This barred face guard of a close helmet must let the wearer see and breathe, with no opening wider than 35 mm. It turns on two 6 mm pivots; from the middle of their axis (z up), the chin plate's outer faces lie at x = ±97.5 mm and the peak's inner faces at ±101 mm, with washers between. Shut, it rests on the chin plate, whose upper edge is at z = -91 in the middle and -111 from 32 to 46 mm out, and the peak rests on it. A latch eye with a 5 × 3 mm tenon sits near its lower edge, about 40 mm to the wearer's right and 106 mm below the axis, and pulls with 105 N. The yearly need is 600.

Five bars divide the face into six openings. The widest measures 29 mm; taking out a bar would join two into about 60 mm or more.

Narrow bars of plain 1.5 mm sheet bend easily, so each has a pressed ridge 1.8 mm high, and a 2 mm bead runs below and behind the openings. Rib flanks have 3° of draft to leave the die. The material is DC01 drawing steel, laser cut and pressed from the front. The openings are cut after forming, which keeps the bars true: two from the front, two from the sides and two aslant at 45°. Their corners are rounded to at least 1.5 mm.

At the pivots the sheet leaves 1 mm to each neighbour. The whole face is turned down by 0.6°, so the lower band seats on the chin plate. That band follows the chin plate's edge, from z = -99 in the middle to -115 at 44 mm out. The eye's slot is 5.2 × 3.2 mm, which keeps the tenon from turning.

CAD program (FreeCAD, mm):

```python
"""Visor."""

import math
import FreeCAD as App
import Part
from FreeCAD import Vector

SHEET = 1.5
GAP = 1  # between plates that swing
LAYER = SHEET + GAP
BEVOR = LAYER
VISOR = 2 * LAYER
SEAT_X, SEAT_R, SEAT_BLEND = 95, 7, 18  # flat, upright seats keep both pivots on one axis
ARM_R = 12  # the end of each arm, round its pivot
HEAD = ((96, -20, -28, -36, -42, 26, 0), (91, -47, -28, -5, -16, 26, 0), (86, -66, -25, 18, 4, 26, 0),
        (77, -86, -20, 40, 29, 26, 0), (62, -104, -14, 62, 54, 24, 0), (38, -121, -6, 85, 75, 20, 0),
        (10, -136, 3, 100, 90.5, 16, 0), (-20, -148, 6, 105, 96.5, 14, 0), (-52, -154, -8, 102, 102.5, 14, 0),
        (-83, -155, -15, 92, 100, 15, 2), (-109, -152, -22, 79, 94, 15, 8), (-127, -146, -27, 68, 87.5, 12, 12),
        (-138, -138, -29, 62, 82, 6, 13))
NECK, RIM = (-145, -130, -30, 59, 78, 2, 13), (-217, -202, -55, 112, 122, 0, 0)  # the gorget's cone
FORM = (*HEAD, *(tuple(a + (b - a) * f for a, b in zip(NECK, RIM)) for f in (0, 0.1, 0.25, 0.6, 1, 1.4, 1.8)))
BACK = 14  # behind its widest each row swells by so much, which makes room for the head inside the liner
THROAT_Z, THROAT = -127, 0.3  # below this row the bevor leans back from the form, which opens the gap under the chin
JAW = tuple((z, front + THROAT * max(THROAT_Z - z, 0), *rest) for z, front, *rest in FORM)
VISOR_SIDE = ((-35, 18, 60), (-170, 107, 0), (-170, -115, 0), (-112, -115, 48), (-62, -58, 100), (-32, -24, 40))
VISOR_SET = 0.6  # degrees that it is turned down on the head form, so that its band seats on the chin
CUSP = ((0, -99), (20, -110), (44, -116))  # lower edge of the band
BEAD = ((-5, -73.5), (13, -85.5), (26, -92.5), (40, -95.5), (54, -94), (68, -86.5), (80, -73), (87, -54), (88.5, -34), (85.5, -15), (81, 0))
RIDGES = (((0, -77.5), (0, -30), (0, 67)), ((33, -94), (37, -35), (23, 63)), ((64.5, -89), (68.5, -38), (44, 55)))
BEAD_R, BEAD_H, RIDGE_R, RIDGE_H = 6, 2, 5, 1.8
DRAFT, FLANK = 3, 8  # of every pressed rib
OPENINGS = {0: ((9, -76, 1.5), (9, 18, 8), (27.5, 15, 9), (31.5, -37, 400), (26, -88, 1.5)),
            45: ((-70.5, -91.5, 1.5), (-67, -45, 400), (-56.5, 11, 12), (-32, 9, 12), (-36, -42, 250), (-48.5, -88.5, 1.5)),
            90: ((-112, -82, 1.5), (-106, -42, 400), (-94, 3, 6), (-80.5, 2, 6), (-80, -42, 80))}
PIVOT_HOLE = 6.2
WIRE = 3
REACH = 38
WAVE_GAP = 0.7
CHIN_AT, CHIN_AIM = (47, -138), -29  # (x, z) of the rivet, on the wearer's right; degrees from upright to the eye
EYE_T = 3
TENON = 5
EYE_SLOT = (EYE_T + 0.2, TENON + 0.2)
HOOK_LIFT = WAVE_GAP + WIRE / 2


def row_at(rows, v):
    """The row at v, on the cubic B-spline that the rows control."""
    i = min(int(v), len(rows) - 4)
    t = v - i
    shares = (1 - t) ** 3, 3 * t**3 - 6 * t * t + 4, 3 * (t + t * t - t**3) + 1, t**3
    return [sum(s * size for s, size in zip(shares, column)) / 6 for column in zip(*rows[i:i + 4])]


def level(rows, z):
    """The v of the row at height z."""
    v = 0
    for k in range(1, 24):
        step = (len(rows) - 3) / 2**k
        v += step * (row_at(rows, v + step)[0] > z)
    return v


def point(rows, angle, v):
    """A point of an egg-shaped row, from 0 degrees in front to 180 behind; round the pivot it blends into the seat."""
    z, front, widest, back, half, keel, drop = row_at(rows, v)
    s, c = math.sin(math.radians(angle)), math.cos(math.radians(angle))
    x, y = (half + keel) * s - keel, ((front + back) * c * c + (front - back) * c) / 2 + widest * s * s
    y, z = y + BACK * min(c, 0) ** 2, z - drop * c
    away = max(math.hypot(y, z) - SEAT_R, 0) / SEAT_BLEND
    return Vector(x + (SEAT_X - x) / (1 + away**4), y, z)


def raised(rows, angle, v, lift):
    """That point raised by lift."""
    p = point(rows, angle, v)
    down = (point(rows, angle, v + 0.001) - p).normalize()
    out = down.cross(point(rows, angle + 0.01, v) - p).normalize()
    return p + out * lift


def spline(points, **options):
    curve = Part.BSplineCurve()
    curve.interpolate(points, **options)
    return curve


def loft(sections):
    return Part.makeLoft(sections, True, False, False, 8)


def body(lift, top, bottom=-178, rows=FORM):
    """The left half of a form grown by lift, lofted a little past the centre plane."""
    v0, v1, sections = level(rows, top), level(rows, bottom), []
    count = round(5 * (v1 - v0))
    for i in range(count + 1):
        points = [raised(rows, angle, v0 + (v1 - v0) * i / count, lift) for angle in range(-6, 187, 2)]
        a, b = points[0], points[-1]
        if i in (0, count):  # flat ends
            points = [Vector(p.x, p.y, a.z + (b.z - a.z) * (p.y - a.y) / (b.y - a.y)) for p in points]
            a, b = points[0], points[-1]
        curve = spline(points, Parameters=[float(k) for k in range(len(points))])
        sections.append(Part.Wire([curve.toShape(), Part.makeLine(b, a)]))
    return loft(sections)


def visor_body(depth=0):
    return body(VISOR - depth, 76, -122).rotated(Vector(0, 0, 0), Vector(1, 0, 0), VISOR_SET)


def skin(solid):
    """The curved outside of a form, which is its largest face."""
    return max(solid.Faces, key=lambda face: face.Area)


def normal_at(face, at):
    return face.normalAt(*face.Surface.parameter(at))


def frame(origin, x, normal):
    return App.Placement(origin, App.Rotation(x, normal.cross(x), normal, "ZXY"))


def facing(at, out):
    return frame(at, Vector(0, 0, 1).cross(out), out)


def spot(solid, x, z):
    """The point where a solid is met from the front at (x, z), and the normal there."""
    ray = Part.makeLine(Vector(x, -300, z), Vector(x, 0, z))
    at = min((v.Point for v in ray.common(solid).Vertexes), key=lambda p: p.y)
    return at, normal_at(skin(solid), at)


def flipped(v):
    return Vector(-v.x, v.y, v.z)


def outline(corners, arm=False):
    """A side view with rounded corners; an arm's closes round the pivot."""
    points = [Vector(0, y, z) for y, z, _ in corners]
    upper, lower = points[-1], points[0]
    if arm:
        ends = []
        for p, way in ((points[0], -1), (points[-1], 1)):
            angle = math.atan2(p.z, p.y) + way * math.acos(ARM_R / math.hypot(p.y, p.z))
            ends.append(Vector(0, ARM_R * math.cos(angle), ARM_R * math.sin(angle)))
        upper, lower = ends

    bends = []  # three points of each arc, or one sharp corner
    for before, at, after, corner in zip([upper, *points], points, [*points[1:], lower], corners):
        radius = corner[2]
        if radius:
            a, b = (before - at).normalize(), (after - at).normalize()
            half_angle = a.getAngle(b) / 2
            length = radius / math.tan(half_angle)
            middle = at + (a + b).normalize() * (radius / math.sin(half_angle) - radius)
            bends.append((at + a * length, middle, at + b * length))
        else:
            bends.append((at,))
    if arm:
        bends.append((lower, Vector(0, ARM_R, 0), upper))

    edges = []
    for last, bend in zip([bends[-1], *bends], bends):
        edges.append(Part.makeLine(last[-1], bend[0]))
        if len(bend) == 3:
            edges.append(Part.Arc(*bend).toShape())
    return Part.Face(Part.Wire(edges))


def rib_section(radius):
    """Round on top, with flanks that run down along x with draft."""
    s, c = math.sin(math.radians(DRAFT)), math.cos(math.radians(DRAFT))
    x, y = -radius * s, radius * c
    start, end = Vector(x, y, 0), Vector(x, -y, 0)
    arc = Part.Arc(start, Vector(-radius, 0, 0), end).toShape()
    flanks = Part.makePolygon([
        end,
        Vector(x + FLANK * c, -y - FLANK * s, 0),
        Vector(x + FLANK * c, y + FLANK * s, 0),
        start,
    ])
    return Part.Wire([arc, *flanks.Edges])


def rib_planes(solid, view, sunk, fade=0):
    """Sections of a rib, sunk under the visor along a curve in front view, with x to the back; its upper end dives by fade."""
    curve = spline([Vector(x, 0, z) for x, z in view])
    length = curve.length()
    places = []
    for i in range(15):
        p = curve.value(curve.parameterAtDistance(length * i / 14, curve.FirstParameter))
        places.append(spot(solid, p.x, p.z))
    path = spline([p[0] - p[1] * (sunk + fade * (p is places[-1])) for p in places])
    length = path.length()
    planes = []
    for i in range(21):
        at, along = path.getD1(path.parameterAtDistance(length * i / 20, path.FirstParameter))
        along.normalize()
        planes.append(frame(at, along.cross(Vector(0, 1, 0)).cross(along), along))
    return planes


def visor_form(depth, ribs):
    """The face with the bead round its openings and a ridge on each bar."""
    form = visor_body(depth)
    for planes, radius in ribs:
        sections = []
        for plane in planes:
            section = rib_section(radius - depth)
            section.Placement = plane
            sections.append(section)
        form = form.fuse(loft(sections))
    return form


def latch(rivet, aim, half_form):
    """The foot of a hook's eye on the other plate, on the wearer's right, with x along the bill."""
    swing = rivet * App.Placement(Vector(0, 0, HOOK_LIFT), App.Rotation(Vector(0, 0, 1), aim))
    hole = flipped(swing.multVec(Vector(0, REACH, 0)))
    face = skin(half_form)
    normal = normal_at(face, hole)
    foot = flipped(hole - normal * face.distToShape(Part.Vertex(hole))[0])
    out = flipped(normal)
    bill = swing.Rotation.multVec(Vector(1, 0, 0))
    return frame(foot, out.cross(bill).cross(out), out)


face_form = visor_body()
chin, chin_out = spot(body(BEVOR, 30, rows=JAW), *CHIN_AT)
CHIN_RIVET = facing(flipped(chin), flipped(chin_out))
VISOR_EYE = latch(CHIN_RIVET, CHIN_AIM, face_form)

ribs = [(rib_planes(face_form, BEAD, BEAD_R - BEAD_H, fade=3), BEAD_R),
        *((rib_planes(face_form, ridge, RIDGE_R - RIDGE_H), RIDGE_R) for ridge in RIDGES)]

# the sheet between the form's outside and inside, trimmed to the side view
half = outline(VISOR_SIDE, arm=True).extrude(Vector(130, 0, 0))
half = half.common(visor_form(0, ribs)).cut(visor_form(SHEET, ribs))

tip, middle, end = (Vector(x, 0, z) for x, z in CUSP)
cusp = Part.Arc(tip, middle, end).toShape()
rest = Part.makePolygon([end, Vector(-5, 0, end.z), Vector(-5, 0, tip.z), tip])
notch = Part.Face(Part.Wire([cusp, *rest.Edges])).extrude(Vector(0, -200, 0))
half = half.cut(notch)

for angle, corners in OPENINGS.items():
    opening = outline(corners).extrude(Vector(200, 0, 0))
    half = half.cut(opening.rotated(Vector(0, 0, 0), Vector(0, 0, 1), angle - 90))

pivot_end = SEAT_X + VISOR + 7
pivots = Part.makeCylinder(PIVOT_HOLE / 2, 2 * pivot_end, Vector(-pivot_end, 0, 0), Vector(1, 0, 0))
eye = Part.makeBox(*EYE_SLOT, 14)
eye.Placement = VISOR_EYE * App.Placement(Vector(-EYE_SLOT[0] / 2, -EYE_SLOT[1] / 2, -7), App.Rotation())

result = half.fuse(half.mirror(Vector(0, 0, 0), Vector(1, 0, 0))).cut(pivots).cut(eye).removeSplitter()
Part.show(result)
```
